A robot's swinging track arm has a stout outer plate. This part supports the other end of the tip roller's axle, inside the belt loop. Measure along the arm from its pivot. Four spacers with M5 threads join it to the outer plate at 118 and 176 mm, 14 mm either side of the centreline. The axle's M6 screw sits at 227.4 mm and must be able to move 2 mm outward to tension the belt and 12 mm back to free it. A 6 mm pin at 203.5 mm, fixed in this part, backs the tensioner. The pivot end is filled by a pulley of 81 mm radius; at the tip, the belt's teeth pass 31.5 mm from the axle. Expect 230 N across the axle, outdoors.

Everything here lies in one plane, so the part is laser-cut from 4 mm 6061-T6 and anodised. With 230 N across the axle, the section through the outer spacer holes sees about 10 MPa.

It is 48 mm wide with a round end of 24 mm radius about the axle, which leaves some 7 mm to the belt's teeth. It begins at 108 mm, 27 mm clear of the pulley at the pivot. That end is forked by a slot 10 mm wide, down to 140 mm.

The axle's screw runs in a slot 6.6 mm wide with 14 mm of travel. Between this slot and the pin's hole 5.6 mm of metal remains. The pin's hole is reamed to 5.97 mm, so that the pin is a press fit; the spacer holes have ordinary clearance.

The part in CadQuery (millimetres):

```python
"""Inner plate."""

from math import pi, sqrt
import cadquery as cq

CLEAR = {2: 2.4, 2.5: 2.9, 3: 3.4, 4: 4.5, 5: 5.5, 6: 6.6}
DOWEL_PRESS = 0.03  # comes off the reamed hole that holds an ISO 2338 pin
BELT_PITCH = 8
FLIPPER_TEETH = 104
PULLEY_TEETH, TIP_TEETH = 64, 28
PULLEY_R, TIP_R = (teeth * BELT_PITCH / (2 * pi) for teeth in (PULLEY_TEETH, TIP_TEETH))
BELT_RUNS = FLIPPER_TEETH * BELT_PITCH - pi * (PULLEY_R + TIP_R)
ARM_L = (BELT_RUNS + sqrt(BELT_RUNS**2 - 8 * (PULLEY_R - TIP_R) ** 2)) / 4  # the centre distance that this belt gives
INNER_T = 4
ARM_TIP_R = 24
FORK_START, FORK_END, FORK_W = 108, 140, 10  # the inner plate's forked end
BACK_OFF, TAKE_UP = 12, 2  # travel of the tip axle: to work the belt's guide rib over the pulleys, and to tension it to 150 N a run
CAM_R = 21
STOP_PIN_D = 6  # ISO 2338
STOP_PIN = (ARM_L - sqrt((CAM_R + STOP_PIN_D / 2) ** 2 - TAKE_UP**2), 0)
SPACER_ALONG = 147
SPACER_PITCH = (58, 28)


def grid(centre, pitch):
    """The four corners of a rectangle."""
    return [(centre[0] + i * pitch[0] / 2, centre[1] + j * pitch[1] / 2) for i in (-1, 1) for j in (-1, 1)]


SPACERS = grid((SPACER_ALONG, 0), SPACER_PITCH)


def drill(body, points, diameter):
    """Through holes along z."""
    return body.pushPoints(points).circle(diameter / 2).cutThruAll()


def arm_holes(body):
    """The spacers' screws, the cam's pin, and the slot in which the tip axle tensions the belt."""
    body = drill(body, SPACERS, CLEAR[5])
    body = drill(body, [STOP_PIN], STOP_PIN_D - DOWEL_PRESS)
    return (
        body.pushPoints([(ARM_L + (TAKE_UP - BACK_OFF) / 2, 0)])
        .slot2D(TAKE_UP + BACK_OFF + CLEAR[6], CLEAR[6])
        .cutThruAll()
    )


plate = (
    cq.Workplane("XY")
    .moveTo(FORK_START, -ARM_TIP_R)
    .lineTo(ARM_L, -ARM_TIP_R)
    .threePointArc((ARM_L + ARM_TIP_R, 0), (ARM_L, ARM_TIP_R))
    .lineTo(FORK_START, ARM_TIP_R)
    .close()
    .extrude(INNER_T)
    .pushPoints([(FORK_START, 0)])
    .slot2D(2 * (FORK_END - FORK_START), FORK_W)
    .cutThruAll()
    .edges("|Z")
    .edges("<X")
    .fillet(INNER_T)
)

result = arm_holes(plate)
```
